A plug-in fan unit, built 100,000 times a year, is held in its bay by a catch that lies inside the unit's right wall, 0.8 mm thick, and is fixed there by two 2 mm rivets 34.8 mm behind the face, 0.4 and 7.4 mm below the unit's middle height. It must reach out through two wall windows (5 to 13.6 mm behind the face, 4.8 to 7.8 mm above and below the middle) into openings of the bay's wall, which stands 0.65 mm outside the unit's, ride in by itself and then hold 50 N. In front of the face it carries a thumb button with an 11.1 mm wide slot, catch edges 4.8 mm ahead of the face and a 3 mm stud 5 mm ahead; the thumb moves it 3.3 mm inward, 6.4 mm ahead of the face, with 5 to 15 N.

One strip can be hinge, catch and button carrier at once: full-hard 301 stainless, 0.5 mm thick, from a progressive die.

- It is 16.9 mm wide at the rivets, where bending is greatest. The die also sets it 3° towards the wall; the shape here is as fitted. With that 1.4 mm of preset, and this width taken throughout, the thumb needs 3 × 190,000 × 0.176 × 4.7 / 41.2³ = 6.7 N.
- Two teeth fold outward with a 2 mm inside radius, four thicknesses, as hard strip cracks on tighter bends. They stand 1.8 mm outside the unit, so 1.15 mm enters the bay's wall. The front face is square to hold; the rear is a ramp of about 28° that the bay's edge rides up.
- The tongue ends in a fork. Slim outer prongs with 0.35 mm barbs snap into the button, and the wide middle prong has the hole for its stud.

CAD program (CadQuery, mm):

```python
"""Latch spring. x runs right from the unit's middle, y back from its face, z up from its middle height."""

import cadquery as cq

FAN = 40
WIDTH = 46
T = 0.8
SIDE, INNER, MID = WIDTH / 2, WIDTH / 2 - T, T + FAN / 2  # MID, the height of the fan's axis above the underside of the unit's floor, only sets how far the teeth's plan is extruded
LEAF_T, LEAF_R = 0.5, 2
TONGUE, FORK_SLOT = 5.5, (2.8, 4.6)  # the outer prongs are slimmed so that they spring
LEAF_TIP = -8.2
FORK_END = 3.6
BARB = 0.35
BARB_Y = -5
STUD_Y, STUD_D = -5, 3  # the button is heat-staked through the middle prong, which takes the thumb's pull
TOOTH_FRONT, TOOTH_CREST, TOOTH_REAR, TOOTH_OUT, TOOTH_ROOT = 5.6, 9.2, 12.9, 1.8, 4.6
LEAF_END = 38.2
LEAF_LOW = -11.4
LEAF_KNEE = 21
RIVET_Y = 34.8
RIVET_ZS = (-7.4, -0.4)
RIVET_D = 2
RIVET_HOLE = RIVET_D + 0.1


def rounded(corners):
    """A face through corners (u, v) or (u, v, radius)."""
    face = cq.Sketch().polygon([c[:2] for c in corners + corners[:1]])
    for u, v, *radius in corners:
        if radius:
            face = face.reset().vertices(cq.selectors.NearestToPointSelector((u, v, 0))).fillet(radius[0])
    return face.reset()


def leaf_corners():
    """The leaf in y and z, from the tail's upper corner round the tongue."""
    neck = TOOTH_ROOT - LEAF_T
    half = [(TOOTH_REAR + 2, TONGUE), (TOOTH_REAR + 1, neck), (TOOTH_FRONT - 0.8, neck), (TOOTH_FRONT - 1.2, TONGUE, 0.5),
            (BARB_Y, TONGUE), (BARB_Y, TONGUE + BARB), (BARB_Y - 0.6, TONGUE + BARB), (LEAF_TIP, TONGUE - 0.3), (LEAF_TIP, FORK_SLOT[1] - 0.2),
            (BARB_Y + 1, FORK_SLOT[1] + 0.15), (FORK_END, FORK_SLOT[1], 0.85), (FORK_END, FORK_SLOT[0], 0.85), (LEAF_TIP, FORK_SLOT[0], 0.5)]
    return [(LEAF_END, TONGUE, 1), *half, *[(y, -z, *r) for y, z, *r in half[::-1]], (LEAF_KNEE - 2, LEAF_LOW, 2), (LEAF_END, LEAF_LOW, 1)]


TOOTH = [(SIDE + TOOTH_OUT, TOOTH_FRONT, 0.4), (SIDE + TOOTH_OUT, TOOTH_CREST, 1), (SIDE - 0.2, TOOTH_REAR)]

# The teeth are the two flanges of a folded channel, in x and z
tip, back = SIDE + TOOTH_OUT, INNER - LEAF_T
inside = TOOTH_ROOT + LEAF_R
outside = inside + LEAF_T
channel = [(tip, -outside), (tip, -inside), (INNER, -inside, LEAF_R), (INNER, inside, LEAF_R),
           (tip, inside), (tip, outside), (back, outside, LEAF_R + LEAF_T), (back, -outside, LEAF_R + LEAF_T)]
teeth = (
    cq.Workplane("XZ", origin=(0, TOOTH_REAR, 0))
    .placeSketch(rounded(channel))
    .extrude(TOOTH_REAR - TOOTH_FRONT)
)
plan = (
    cq.Workplane("XY")
    .placeSketch(rounded([(0, TOOTH_FRONT), *TOOTH, (0, TOOTH_REAR)]))
    .extrude(MID, both=True)
)

outline = (
    rounded(leaf_corners())
    .push([(RIVET_Y, z) for z in RIVET_ZS])
    .circle(RIVET_HOLE / 2, mode="s")
    .reset()
    .push([(STUD_Y, 0)])
    .circle(STUD_D / 2, mode="s")
    .reset()
)
leaf = (
    cq.Workplane("YZ", origin=(back, 0, 0))
    .placeSketch(outline)
    .extrude(LEAF_T)
    .union(teeth.intersect(plan))
)

result = leaf
```
